This bracket hangs a drive wheel under a vehicle and houses its first gear stage. Datum: the axle, with z = 0 at the tyre's middle, positive towards the motor; y is up, and angles run from +x, with 90° at the top.

- Vehicle: flat face 133 above the axle; M8 screws at z −76 and +10, 51 either side.
- Tyre: 250 × 80, turning below that face.
- Gear cover, carrying motor and wheel: seats at z −50. Four M8 on a 69 circle at −5, −62, −118 and −175°; 5 mm dowels there at −33.5 and −146.5°; M6 at (±53, 100).
- Countershaft, 63 above the axle: bearing 47 × 14 from z −78; behind it a sealing cap 47 × 4, from z −84 to −80, closes the bore.
- Its gear: 105.6 across, z −65 to −51, dished 82 across to z −57.5 on the bearing's side.
- Motor shaft on the axle: pinion 26.4 across, seal 30 × 7, and a slinger 28 across just outside the seal.
- Brake: 84 across, seated at z −85, M4 on 72: four from 56°, two at 11 and 191°.

Loads: 4,905 N up and 2,400 N fore-aft at the tyre. Grease inside, damp dust outside. 1,000 a year.

The bracket must carry shock, hold grease and fit round a turning tyre. I sand-cast it in ductile iron; 1,000 a year pays for a pattern, and one casting gives plate, wall and gear pocket together.

The wall runs from z −74 to −42.5, which leaves 2.5 mm to the tyre. The plate has only 8 mm above the tyre, so its underside is arched at a radius of 128 to 130. At the crown that would leave 3 to 5 mm of iron, so most of the crown is notched away from the free edge.

The pocket clears the gear by about 2 mm. The countershaft's bearing sits in a boss that stands inside the gear's dish, 2 mm from its web, which saves length. A bore circlip holds the bearing.

Flat machined faces have 2 mm of stock or more, and the outside has a draft of 1° or more. A groove below the shaft seal drains leaked grease downward before it reaches the brake. Tapped ports take a breather and a drain plug.

The part in build123d (millimetres):

```python
"""Housing."""

import math
from functools import cache
from build123d import *

CENTRES = 63
COVER_SCREW = (8, 25)
EAR_SCREW = (6, 20)
BRAKE_SCREW = (4, 40)
DOWEL_D = 5
DOWEL_DEPTH = 9
PLUG_D = 10
PLUG_PITCH = 1
BEARING_6204 = (20, 47, 14)
BRAKE_SEAL = (18, 30, 7)
MOUTH = 0.5
CLIP_47 = (49.5, 1.75, 1.85, 4.4)
DRAFT = 1
STOCK = 2  # on the machined faces of castings
PLATE_TOP = 133
PLATE_START, PLATE_END, PLATE_FOOT, PLATE_CHAMFER = -84, 27, 113, 0.8
MOUNT_THREAD, MOUNT_ACROSS, MOUNT_STATIONS, MOUNT_DEPTH = 8, 102, (-76, 10), 18  # over the tyre the vehicle's screws go in 13 at most
ARCH_R, ARCH_END_R = 128, 130
NOTCH_START, NOTCH_NOSE, NOTCH_W = -29, (-21, 14.5), 66
LUG_IN, LUG_OUT, LUG_FOOT, LEDGE_T = 42, 61, 105, 12
WALL_R, NAVE_R, WAIST_R, WALL_EDGE_R, ROOT_R = 66, 46, 12, 5.5, 3
WALL_OUT, PARTING, WALL_IN = -74, -68, -42.5
BOSS_FACE, BOSS_R, BOSS_TOP_R, BOSS_DRAFT = -85, 45.5, 32, 2
RIB_Y, RIB_R, RIB_PROUD = 59, 6, 2
TOOLING_HOLE, TOOLING_D, TOOLING_DEPTH = (28, 38), 5, 6
JOINT = -50  # the face that takes the gear cover
POCKET_R, POCKET_NAVE_R, POCKET_FLOOR = 55.5, 17.5, -67.5
SEAT_BOSS_R, SEAT_FACE, SEAT_FLOOR, SEAT_EYE = 29, -59.5, -78, 41
CAP_FLOOR = -80
SHAFT_HOLE = 20
WEEP_D, WEEP_DEPTH, WEEP_W = 36, 5, 5  # the room outside the brake's seal, and the groove that drains it downward
FILL_Y, PLUG_STATION = 78, -59
PAD_R, PAD_NAVE_R, PAD_BLEND, PAD_PLAY = 61.5, 42, 10, 0.5
EAR, EAR_R = (53, 100), 9
COVER_CIRCLE = 69
COVER_ANGLES = (-5, -62, -118, -175)
COVER_DOWEL_ANGLES = (-33.5, -146.5)
BRAKE_CIRCLE = 72
BRAKE_SCREWS = 4
BRAKE_ANGLE = 56
FLANGE_SCREW_ANGLE = 11
COUNTER_BEARING_END = SEAT_FLOOR + BEARING_6204[2]
WEEP_FLOOR = BOSS_FACE + WEEP_DEPTH
BRAKE_SEAL_FLOOR = WEEP_FLOOR + MOUTH + BRAKE_SEAL[2]
CAST_EYE = SEAT_EYE - 2 * STOCK
CAST_TOP = PLATE_TOP + 2 * STOCK


def polar(diameter, angle):
    return diameter / 2 * math.cos(math.radians(angle)), diameter / 2 * math.sin(math.radians(angle))


def circle_of(diameter, count, start=0):
    return [polar(diameter, start + 360 * k / count) for k in range(count)]


COUNTER = (0, CENTRES)
EARS = [(side * EAR[0], EAR[1]) for side in (-1, 1)]
COVER_HOLES = [polar(COVER_CIRCLE, a) for a in COVER_ANGLES]
COVER_DOWELS = [polar(COVER_CIRCLE, a) for a in COVER_DOWEL_ANGLES]
BRAKE_HOLES = circle_of(BRAKE_CIRCLE, BRAKE_SCREWS, BRAKE_ANGLE)
FLANGE_HOLES = circle_of(BRAKE_CIRCLE, 2, FLANGE_SCREW_ANGLE)
MOUNT_ROW = (-MOUNT_ACROSS / 2, MOUNT_ACROSS / 2)
COVER_TAP = 15
EAR_TAP = 14
BRAKE_TAP = 11
PLUG_TAP = 16
DRAIN_DEPTH = NAVE_R - POCKET_NAVE_R + 3


def clip_groove(diameter, clip, start):
    return [(diameter, start), (clip[0], start), (clip[0], start + clip[2]), (diameter, start + clip[2])]


def outline(section):
    """A half section as (radius, station), with its chamfers cut."""
    corners, points = [Vector(p[0] / 2, p[1]) for p in section], []
    for k, (corner, p) in enumerate(zip(corners, section)):
        if len(p) > 2:
            points += [corner + (corners[(k + step) % len(corners)] - corner).normalized() * p[2] for step in (-1, 1)]
        else:
            points.append(corner)
    return [(p.X, p.Y) for p in points]


def half_section(section):
    with BuildSketch(Plane.XZ) as sketch:
        with BuildLine():
            Polyline(*outline(section), close=True)
        make_face()
    return sketch.sketch


def revolved(section):
    with BuildPart() as body:
        revolve(half_section(section), Axis.Z)
    return body.part


def station(z, way=1):
    """The plane at a station, facing along the axle (+1) or against it (-1); holes go in behind it."""
    return Plane.XY.offset(z) if way > 0 else Plane((0, 0, z), x_dir=(1, 0, 0), z_dir=(0, 0, -1))


def on_face(z, points, way=1):
    return [station(z, way) * Pos(x, way * y) for x, y in points]


def level(y):
    """The plane at a height over the axle, facing up: its x is the station, its y runs across."""
    return Plane((0, y, 0), x_dir=(0, 0, 1), z_dir=(0, 1, 0))


FILL_PORT = Location(Plane((WALL_R, FILL_Y, PLUG_STATION), z_dir=(1, 0, 0)))
DRAIN_PORT = Location(Plane((0, -NAVE_R, PLUG_STATION), z_dir=(0, -1, 0)))


def blended(circles, blend_r):
    """The outline round a chain of overlapping circles (centre, radius), listed anticlockwise, with a radius at each meeting."""
    chain, touches = [(Vector(centre), r) for centre, r in circles], []
    for (a, ra), (b, rb) in zip(chain, chain[1:] + chain[:1]):
        span, way = (b - a).length, (b - a).normalized()
        along = ((ra + blend_r) ** 2 - (rb + blend_r) ** 2 + span**2) / (2 * span)
        middle = a + way * along + Vector(way.Y, -way.X) * math.sqrt((ra + blend_r) ** 2 - along**2)
        touches.append((a + (middle - a).normalized() * ra, b + (middle - b).normalized() * rb))
    with BuildSketch() as sketch:
        with BuildLine():
            for k, (centre, _) in enumerate(chain):
                start, (end, onward) = touches[k - 1][1], touches[k]
                arc = TangentArc(start, end, tangent=Vector(0, 0, 1).cross(start - centre))
                TangentArc(end, onward, tangent=arc % 1)
        make_face()
    return sketch.sketch


def figure_eight(top_r, nave_r, waist_r):
    return blended([((0, 0), nave_r), (COUNTER, top_r)], waist_r)


def pad_outline(grow=0, nave_r=PAD_NAVE_R):
    """The cover's pad: round the axle, round the large gear, and two ears for the upper screws."""
    top = (COUNTER, PAD_R + grow)
    return blended([((0, 0), nave_r + grow), top, (EARS[1], EAR_R + grow), top, (EARS[0], EAR_R + grow), top], PAD_BLEND - grow)


def pear(nave_r, top_r):
    """The outline of the boss for brake and cap."""
    lean = math.degrees(math.asin((nave_r - top_r) / CENTRES))
    (x0, y0), (x1, y1) = polar(2 * nave_r, lean), polar(2 * top_r, lean)
    with BuildSketch() as sketch:
        with BuildLine():
            ThreePointArc((-x0, y0), (0, -nave_r), (x0, y0))
            Line((x0, y0), (x1, CENTRES + y1))
            ThreePointArc((x1, CENTRES + y1), (0, CENTRES + top_r), (-x1, CENTRES + y1))
            Line((-x1, CENTRES + y1), (-x0, y0))
        make_face()
    return sketch.sketch


def wall_outline():
    with BuildSketch() as sketch:
        add(figure_eight(WALL_R, NAVE_R, WAIST_R))
        with Locations(COUNTER):
            Rectangle(2 * WALL_R, CAST_TOP - CENTRES, align=(Align.CENTER, Align.MIN))
    return sketch.sketch


def at_station(sketch, z):
    return Pos(0, 0, z) * sketch


def notch_outline():
    (nose, width), mouth = NOTCH_NOSE, PLATE_END + 1
    with BuildSketch(level(CAST_TOP + 1)) as sketch:
        with BuildLine():
            tip = ThreePointArc((nose, -width), (NOTCH_START, 0), (nose, width))
            TangentArc((nose, width), (mouth, NOTCH_W / 2), tangent=tip % 1)
            TangentArc((nose, -width), (mouth, -NOTCH_W / 2), tangent=-(tip % 0))
            Line((mouth, NOTCH_W / 2), (mouth, -NOTCH_W / 2))
        make_face()
    return sketch.sketch


@cache
def housing_casting():
    """The housing as it leaves the sand, which parts at the wall's outer edge."""
    with BuildPart() as casting:
        extrude(at_station(wall_outline(), PARTING), WALL_OUT - PARTING, taper=DRAFT)
        fillet(casting.edges().group_by(Axis.Z)[0].filter_by(lambda e: e.center().Y < PLATE_TOP), WALL_EDGE_R)
        extrude(at_station(pear(BOSS_R, BOSS_TOP_R), PARTING), BOSS_FACE - STOCK - PARTING, taper=BOSS_DRAFT)
        fillet(casting.edges(Select.NEW).filter_by(lambda e: e.center().Z < PARTING - 0.01), ROOT_R)
        extrude(at_station(wall_outline(), PARTING), PLATE_END - PARTING, taper=DRAFT)

        # Room for the wheel under the arch of the plate, whose sides end in a flat
        with BuildSketch(Plane.XZ) as room:
            Polygon((0, WALL_IN), (ARCH_R, WALL_IN), (ARCH_END_R, PLATE_END + 1), (0, PLATE_END + 1), align=None)
            fillet(room.vertices().group_by(Axis.Y)[0].sort_by(Axis.X)[-1], ROOT_R)
        revolve(axis=Axis.Z, mode=Mode.SUBTRACT)
        with BuildSketch(Plane.ZY) as side:
            Polygon((WALL_IN + 1, LUG_FOOT - 4), (PLATE_END + 1, LUG_FOOT - 4), (PLATE_END + 1, PLATE_FOOT + 1.2), (WALL_IN + 12, PLATE_FOOT), align=None)
            fillet(side.vertices().sort_by(Axis.Y)[-2], 10)
        extrude(amount=WALL_R, both=True, mode=Mode.SUBTRACT)
        extrude(notch_outline(), LUG_FOOT - CAST_TOP, dir=(0, 1, 0), mode=Mode.SUBTRACT)

        # Lugs and ledge for the outer pair of mounting holes
        with BuildSketch(station(PARTING)) as lugs:
            with Locations(*[(side * (LUG_IN + LUG_OUT) / 2, (LUG_FOOT + CAST_TOP) / 2) for side in (-1, 1)]):
                Rectangle(LUG_OUT - LUG_IN, CAST_TOP - LUG_FOOT)
            fillet(lugs.vertices().group_by(Axis.Y)[0], ROOT_R)
        extrude(amount=PLATE_START - PARTING, taper=DRAFT)
        fillet(casting.edges(Select.NEW).filter_by(lambda e: e.center().Y < CAST_TOP - 2 and e.center().Z < PARTING - 1), 2)
        with BuildSketch(Plane.ZY):
            Polygon((PARTING, CAST_TOP - 1), (PLATE_START, CAST_TOP - 1.5), (PLATE_START, PLATE_TOP - LEDGE_T), (PARTING, PLATE_TOP - LEDGE_T - 20), align=None)
        extrude(amount=MOUNT_ACROSS / 2, both=True)
        fillet(casting.faces().filter_by(lambda f: abs(f.center().Z - PLATE_START) < 1e-6).edges().filter_by(lambda e: e.center().Y < PLATE_TOP), 1.5)

        # A low rib on each side
        for side in (-1, 1):
            with Locations((side * (WALL_R + RIB_PROUD - RIB_R), RIB_Y, PARTING)):
                Cone(RIB_R, RIB_R - 1.5, WALL_IN - 2 - PARTING, align=(Align.CENTER, Align.CENTER, Align.MIN))
                Sphere(RIB_R - 0.1)

        # Recess for the cover, gear pocket and bearing boss
        with BuildPart(mode=Mode.SUBTRACT) as recess:
            extrude(at_station(pad_outline(PAD_PLAY - STOCK + 0.4), WALL_IN), JOINT + STOCK - WALL_IN, taper=2)
            fillet(recess.edges().group_by(Axis.Z)[0], 2)
        with BuildPart(mode=Mode.SUBTRACT) as pocket:
            extrude(at_station(figure_eight(POCKET_R, POCKET_NAVE_R, 5), JOINT + STOCK), POCKET_FLOOR - JOINT - STOCK, taper=2)
            with Locations((*COUNTER, POCKET_FLOOR)):
                Cone(SEAT_BOSS_R + 1, SEAT_BOSS_R, SEAT_FACE + STOCK - POCKET_FLOOR, align=(Align.CENTER, Align.CENTER, Align.MIN), mode=Mode.SUBTRACT)
            fillet(pocket.edges().group_by(Axis.Z)[0], 2)
        with Locations(COUNTER):
            add(revolved([(0, BOSS_FACE - STOCK), (CAST_EYE + 1.5, BOSS_FACE - STOCK), (CAST_EYE, PARTING),
                          (CAST_EYE + 1, SEAT_FACE + STOCK), (0, SEAT_FACE + STOCK)]), mode=Mode.SUBTRACT)
    return casting.part


with BuildPart() as housing:
    add(housing_casting())
    split(bisect_by=level(PLATE_TOP), keep=Keep.BOTTOM)
    chamfer(housing.edges().group_by(Axis.Y)[-1], PLATE_CHAMFER)
    split(bisect_by=station(BOSS_FACE), keep=Keep.TOP)
    extrude(at_station(pad_outline(PAD_PLAY), JOINT), WALL_IN - JOINT, mode=Mode.SUBTRACT)

    # Countershaft seat with its circlip groove, and the cap's seat
    seat_d = BEARING_6204[1]
    with Locations(COUNTER):
        add(revolved([
            (0, BOSS_FACE), (seat_d + 2 * MOUTH, BOSS_FACE), (seat_d, BOSS_FACE + MOUTH), (seat_d, CAP_FLOOR), (SEAT_EYE, CAP_FLOOR), (SEAT_EYE, SEAT_FLOOR),
            (seat_d, SEAT_FLOOR), *clip_groove(seat_d, CLIP_47, COUNTER_BEARING_END), (seat_d, SEAT_FACE - MOUTH), (seat_d + 2 * MOUTH, SEAT_FACE),
            (2 * SEAT_BOSS_R + 4, SEAT_FACE), (2 * SEAT_BOSS_R + 4, JOINT), (0, JOINT)]), mode=Mode.SUBTRACT)

    # The motor shaft's way to the brake, with the seal's seat; what passes the seal is thrown off and runs out below
    with Locations(station(BOSS_FACE, -1)):
        CounterBoreHole(SHAFT_HOLE / 2, BRAKE_SEAL[1] / 2, BRAKE_SEAL_FLOOR - BOSS_FACE, JOINT - BOSS_FACE)
        Hole(WEEP_D / 2, WEEP_DEPTH)
    with Locations(station(WEEP_FLOOR, -1)):
        CounterSinkHole(BRAKE_SEAL[1] / 2, BRAKE_SEAL[1] / 2 + MOUTH, 1, 90)
    with BuildSketch(station(BOSS_FACE)):
        Rectangle(WEEP_W, NAVE_R + 1, align=(Align.CENTER, Align.MAX))
    extrude(amount=WEEP_DEPTH, mode=Mode.SUBTRACT)

    with Locations(*on_face(JOINT, COVER_HOLES)):
        Hole(COVER_SCREW[0] / 2, COVER_TAP)
    with Locations(*on_face(JOINT, EARS)):
        Hole(EAR_SCREW[0] / 2, EAR_TAP)
    with Locations(*on_face(JOINT, COVER_DOWELS)):
        Hole(DOWEL_D / 2, DOWEL_DEPTH)
    with Locations(*on_face(BOSS_FACE, BRAKE_HOLES + FLANGE_HOLES, -1)):
        Hole(BRAKE_SCREW[0] / 2, BRAKE_TAP)
    with Locations(*on_face(BOSS_FACE, [TOOLING_HOLE], -1)):
        Hole(TOOLING_D / 2, TOOLING_DEPTH)
    with Locations(*[level(PLATE_TOP) * Pos(z, x) for z in MOUNT_STATIONS for x in MOUNT_ROW]):
        CounterSinkHole(MOUNT_THREAD / 2, MOUNT_THREAD / 2 + MOUTH, MOUNT_DEPTH, 90)
    with Locations(FILL_PORT, DRAIN_PORT):
        Hole(PLUG_D / 2, PLUG_TAP)
    with Locations(DRAIN_PORT):
        Hole((PLUG_D - PLUG_PITCH) / 2, DRAIN_DEPTH)

result = housing.part
```
